A contact is needed for each end of an NH00 fuse, 60,000 a year, to carry 100 A at no more than 3.5 A/mm² and to stop the fuse at the right depth when it is pushed in by hand with up to 140 N. The fuse's blade is 6 mm thick and 15 mm deep and ends 11 mm past the contact's inner edge; its body reaches 12 mm beyond the blade's leading edge, and its end plate stops 3.7 mm short of the contact. The contact stands on a copper bar 15 mm wide, between insulating walls 33.6 mm apart and with a screw head 21.9 mm from its inner edge, and a steel spring presses each side of it 25 mm above the bar, to bring the grip to about 115 N a side.

One strip has to conduct, grip and stop the fuse. CuCr1Zr does this: it conducts well and, age-hardened, stays springy. The clip is cut and bent in a progressive die and multi-slide, then welded to its bar and silver-plated.

- **Section:** the strip is 1.5 x 18 mm. Beside the tabs' windows, the two legs keep 2 x 13 x 1.5 = 39 mm², or 2.6 A/mm². Cut down to the blade's 11 mm, they would keep 18 mm² and run at 5.6.
- **Grip:** flat lands 7 mm high run from about 20.5 to 27.5 mm above the bar, so the steel spring pushes straight behind them.
- **Stop:** a tab 5 mm wide, lanced from each leg, holds the blade's edge 17 mm above the bar, which keeps the fuse's body 5 mm clear of the bar's level. The tabs sit off centre, toward the fuse, so both lie wholly under the blade. At 140 / 4 = 35 N each, they bend at about 60 MPa.
- **Mouth:** the tips flare 30° to lead the blade in.

The part in OpenSCAD (millimetres):

```openscad
// Fuse clip.

$fn = 96;
eps = 0.01;

BAR_W = 15;
JAW_W = 18;
FUSE_BLADE = [6, 15];

t = 1.5;
width = JAW_W;
outside = BAR_W;
r = 1.5;
lean = 10;
gap = FUSE_BLADE[0];  // without a fuse it closes to 3.5
land = 7;
tip = 3;

NECK_R = 3.2;
FLARE = 30;

// lanced tabs seat the fuse's blade
TAB_W = 5;
TAB_L = 7;
TAB_AT = 7.7;
TAB_RISE = 23;
TAB_X = -2.5;

half_foot = outside / 2 - r - t;

// The legs are just so long that they close to the gap.
leg = (half_foot + (r + t + NECK_R) * cos(lean) - NECK_R - t - gap / 2) / sin(lean);

// From the middle of the foot to a tip: each bend's angle and inner radius, and the straight after it.
folds = [
    [0, r, half_foot],
    [90 + lean, r, leg],
    [-lean, NECK_R, land],
    [-FLARE, NECK_R, tip]
];

// Points along one skin of the strip: depth 0 is the outer skin, t the inner one.
function skin(depth, end, way = 0, i = 0) =
    i == len(folds) ? [end] :
    let (
        angle = folds[i][0],
        bend_r = sign(angle) * (folds[i][1] + (angle > 0 ? t - depth : depth)),
        centre = end + bend_r * [-sin(way), cos(way)],
        n = max(1, ceil($fn * abs(angle) / 360)),
        arc = angle == 0 ? [end] : [
            for (k = [0:n])
                let (a = way + angle * k / n)
                centre + bend_r * [sin(a), -cos(a)]
        ],
        next = way + angle,
        straight = folds[i][2] * [cos(next), sin(next)]
    )
    concat(arc, skin(depth, arc[len(arc) - 1] + straight, next, i + 1));

module half_profile() {
    outer = skin(0, [0, 0]);
    inner = skin(t, [0, t]);
    polygon(concat(outer, [for (i = [len(inner) - 1:-1:0]) inner[i]]));
}

// The bent strip, its foot on Z = 0 and its mouth along X.
module lyre() {
    rotate([90, 0, 90])
        linear_extrude(width, center = true) {
            half_profile();
            mirror([1, 0]) half_profile();
        }
}

// A place in the middle plane of a leg, so far from its root bend: Z runs along the leg, Y out of it.
module on_leg(along) {
    translate([0, half_foot, r + t])
        rotate([lean, 0, 0])
            translate([0, r + t / 2, along])
                children();
}

module at_roots() {
    for (a = [0, 180])
        translate([TAB_X, 0, 0])
            rotate([0, 0, a])
                on_leg(TAB_AT)
                    children();
}

// The window starts where the tab's outer face leaves the leg.
module window() {
    root = t / 2 * sin(TAB_RISE);
    translate([-TAB_W / 2, -t, root])
        cube([TAB_W, 2 * t, TAB_L - root]);
}

module tab() {
    rotate([TAB_RISE, 0, 0])
        translate([-TAB_W / 2, -t / 2, -eps])
            cube([TAB_W, t, TAB_L + eps]);
}

union() {
    difference() {
        lyre();
        at_roots() window();
    }
    at_roots() tab();
}
```
